- Two jobs on the end of a small gear shaft: clamp a pinion onto the shaft, and be seen by an inductive switch each time the shaft's carrier swings past it.
- Datum: the pinion's end face, z = 0, outward positive, mm; it lies 73 from the axis that the carrier swings about.
- Pinion bore 12, chamfered 0.3, with a keyway 4 wide and 1.8 deep; the shaft ends 0.3 inside it, with a central M5 thread for a countersunk screw of plain steel, not stainless, head 11.2.
- Switch: M8, range 2, sensing face at z = 4.6, in line with the shaft as it passes and facing its end. The part must not touch it.
- The shaft also spins about its own axis while it passes; the signal must not change with that.
- Runs in grease, with no load but the screw's clamping force.
- 400 a year.

An inductive switch sees steel best, and the part spins while it passes, so a round steel disc is the natural shape: it looks the same at any angle. I turn it from free-cutting bar and part it off.

At 16 mm across it is twice the switch's width, and it covers the 12 mm bore by 2 mm, of which the chamfers on disc and bore leave 1.4 mm to bear. Only the keyway breaks this seat, and it is enough to clamp the pinion. Because the shaft stops short, the clamping force goes into the pinion and not the shaft's end.

The thickness of 3.5 mm leaves 1.1 mm to the switch when the two are in line, about half its range, and 0.7 mm as the rim swings past. It also takes the whole countersink, 2.85 mm deep, so the screw's head lies flush and adds to the steel face.

The part in FreeCAD (millimetres):

```python
"""Switch target. Clamps the crown pinion, and passes the proximity switch once in each turn of the carrier.
Drawn with outward along -Z, against the brief: z = 0 lies on the pinion, and the countersunk face at z = -3.5 looks at the switch."""

import FreeCAD as App
import Part
from FreeCAD import Vector

UP = Vector(0, 0, 1)
TARGET_T = 3.5
TARGET_D = 16
CHAMFER = 0.3
HOLE_D = 5.5
SINK = 11.2  # a 90 degree countersink

start = Vector(0, 0, -TARGET_T)

target = Part.makeCylinder(TARGET_D / 2, TARGET_T, start, UP)
rims = [e for e in target.Edges if isinstance(e.Curve, Part.Circle)]
target = target.makeChamfer(CHAMFER, rims)

hole = Part.makeCylinder(HOLE_D / 2, TARGET_T, start, UP)
sink = Part.makeCone(SINK / 2, HOLE_D / 2, (SINK - HOLE_D) / 2, start, UP)
target = target.cut(hole).cut(sink)

result = target
Part.show(result)
```
